A control box hooks over the front edge of a 35 mm rail. This part catches the rear edge. Datum: rail centre, on the box's standing plane; y to the rear.

- Rail edge at y 16.95 to 17.55 when seated; flange z 3.4 to 4.4. Catch it when the box is pushed straight down, clamp its edge, and release within 2.6 of rearward travel.
- Slides in a channel 20.4 wide with its roof at z 4.4. Side ledges, top z 2.8, reach x ±12.4 and are open at y 23.15–27.55 for entry 4.6 forward of place. They end in stops at y 34.55.
- Two roof slots, x ±5.4, 3.4 wide, front edges y 22, can keep it in.
- Spring 3 diameter, z 3.7, from this part at y 19.75 to a fixed seat at y 30.75–32.75 that hangs to z 2.2. A groove in the roof, 3.4 in diameter on the spring's axis, takes what stands above z 4.4, from y 12.95 to 30.75. The spring pushes forward with 6 to 8 N.
- Case rear wall y 38; flat screwdriver release, levered with up to 100 N.
- Lift from cable tugs: 17 N. Stay above z 0.
- 5,000 a year, 0 to 40 °C.

Acetal slides dry on the plastic guides and stands the bending of a snap fit. The part is injection moulded, parted at the underside of its wings and drafted 1° both ways.

The nose reaches 1.4 under the flange. Its ramp, 40° to the push, starts at y 17.8, outside the widest rail. The latch can rise 0.2 to the channel's roof, which would lift a square nose into the flange's edge, so a 0.3 chamfer leads it under.

Four wings run on the ledges. The rear pair meets the stops, where 100 N shears it at 100 / (2 x 4 x 1.3) = 10 MPa. Two barbs on tongues 12 long and 1.7 thick snap into the roof slots. Bending them 0.8 strains them by 1.5 x 1.7 x 0.8 / 12² = 1.4%. The tongues point forward, so the spring's load pushes the barbs deeper in.

The tail stands 6 behind the case, with a 7 x 2 screwdriver slot. The 2.5 x 3 strap behind the slot sees about 28 MPa at 100 N. A trough holds the spring and clears its fixed seat.

The part in CadQuery (millimetres):

```python
"""Rail latch. Its origin lies on the floor, under the middle of the rail."""

from math import radians, tan
import cadquery as cq

INNER_R = 0.8
ROOT_R = 0.6
CORE_DRAFT = 1
FIT, PLAY = 0.1, 0.2  # clearances: at bought parts, and between mouldings
CHANNEL_Z = 4.4
RAIL_T = 1
CHANNEL_W = 35.5
CHANNEL_Y = CHANNEL_W / 2
LATCH_W = 20
LATCH_Z = 1.2
LATCH_END_Y = 44
LATCH_R = 3
LATCH_PROUD = 0.9  # its face stands into the channel, so that the spring clamps the rail's edge
NOSE_L, NOSE_LEAD, NOSE_RAMP, NOSE_HEEL, NOSE_FOOT_Z = 1.4, 0.3, 40, 0.7, 0.1  # the ramp's angle is to the push
PRY_W, PRY_D, PRY_Y = 7, 2, 40.5  # slot for a screwdriver
WING_W, WING_T, WING_L, WING_PITCH = 2, 1.3, 4, 10.2
ENTRY = 4.6  # how far forward of its place the latch is laid in
TONGUE_XS, TONGUE_W, TONGUE_T, TONGUE_L, TONGUE_GAP = (-5.4, 5.4), 2.6, 1.7, 12, 1.1
BARB_Y, BARB_L, BARB_H, BARB_LAND = 22, 2.5, 1, 1
SPRING_D = 3
SPRING_L = 11
SPRING_Z = 3.7
SEAT_L, TROUGH_D = 2, 3.4
LATCH_TOP, NOSE_Z = CHANNEL_Z - PLAY, CHANNEL_Z - RAIL_T - FIT
LATCH_Y, WING_Z = CHANNEL_Y - LATCH_PROUD, LATCH_TOP - WING_T
NOSE_Y = LATCH_Y - NOSE_L
WING_YS = [CHANNEL_Y + WING_L / 2 + k * WING_PITCH for k in range(2)]
SPRING_Y, POCKET_L = CHANNEL_Y + SEAT_L, SPRING_L + SEAT_L + ENTRY + PLAY


def drafted(sketch, points, amount, angle):
    """Extrudes the sketch at each point, from the underside of the wings, with draft: it narrows by angle a side."""
    return (
        cq.Workplane("XY", origin=(0, 0, WING_Z))
        .pushPoints(points)
        .placeSketch(sketch)
        .extrude(amount, taper=angle)
    )


# The latch's outline, with the pry slot and a window for each tongue
outline = cq.Sketch().rect(LATCH_W, LATCH_END_Y - NOSE_Y).vertices(">Y").fillet(LATCH_R)
outline_at = [(0, (NOSE_Y + LATCH_END_Y) / 2)]
pry_slot = cq.Sketch().rect(PRY_W, PRY_D).vertices().fillet(INNER_R)
window = (
    cq.Sketch()
    .rect(TONGUE_W + 2 * TONGUE_GAP, TONGUE_L + TONGUE_GAP)
    .vertices()
    .fillet(ROOT_R)
)
windows_at = [(x, BARB_Y + (TONGUE_L - TONGUE_GAP) / 2) for x in TONGUE_XS]
wings = cq.Sketch().rect(LATCH_W + 2 * WING_W, WING_L)
tongue = cq.Sketch().rect(TONGUE_W, TONGUE_L + TONGUE_GAP)
tongues_at = [(x, BARB_Y + (TONGUE_L + TONGUE_GAP) / 2) for x in TONGUE_XS]

# Drafted both ways from the underside of its wings
latch = (
    drafted(outline, outline_at, -WING_Z, CORE_DRAFT)
    .union(drafted(outline, outline_at, WING_T, CORE_DRAFT))
    .union(drafted(wings, [(0, y) for y in WING_YS], WING_T, CORE_DRAFT))
)
for height in (WING_T, -WING_Z):
    latch = latch.cut(drafted(pry_slot, [(0, PRY_Y)], height, -CORE_DRAFT))
    latch = latch.cut(drafted(window, windows_at, height, -CORE_DRAFT))
for height in (WING_T, WING_T - TONGUE_T):
    latch = latch.union(drafted(tongue, tongues_at, height, CORE_DRAFT))

# Nose: the rail's flange drives it back by the ramp, and the small chamfer leads it in under the flange
foot_y = NOSE_Y + (WING_Z - NOSE_FOOT_Z) * tan(radians(NOSE_RAMP))
profile = (
    cq.Workplane("YZ")
    .polyline([
        (NOSE_Y, WING_Z), (foot_y, NOSE_FOOT_Z), (foot_y + NOSE_HEEL, NOSE_FOOT_Z), (foot_y + 2 * NOSE_HEEL, LATCH_Z),
        (LATCH_END_Y, LATCH_Z), (LATCH_END_Y, LATCH_TOP), (LATCH_Y, LATCH_TOP), (LATCH_Y, NOSE_Z),
        (NOSE_Y + NOSE_LEAD, NOSE_Z), (NOSE_Y, NOSE_Z - NOSE_LEAD),
    ])
    .close()
    .extrude(LATCH_W, both=True)
)
latch = latch.intersect(profile)

# Barbs keep the latch in the base; their tongues point forward, so that load bends them deeper into their slots
for x in TONGUE_XS:
    barb = (
        cq.Workplane("YZ", origin=(x, BARB_Y, LATCH_TOP))
        .polyline([(0, -WING_T), (BARB_L, -WING_T), (BARB_L, 0), (BARB_LAND, BARB_H), (0, BARB_H)])
        .close()
        .extrude(TONGUE_W / 2 - FIT, both=True)
    )
    latch = latch.union(barb)

# The spring's trough and its moving seat
trough = (
    cq.Workplane("XZ", origin=(0, SPRING_Y, (CHANNEL_Z + SPRING_Z) / 2))
    .slot2D(CHANNEL_Z - SPRING_Z + TROUGH_D, TROUGH_D, 90)
    .extrude(-POCKET_L)
)
seat = cq.Workplane("XZ", origin=(0, SPRING_Y, SPRING_Z)).circle(SPRING_D / 2).extrude(SEAT_L)
latch = latch.cut(trough).union(seat)

result = latch
```
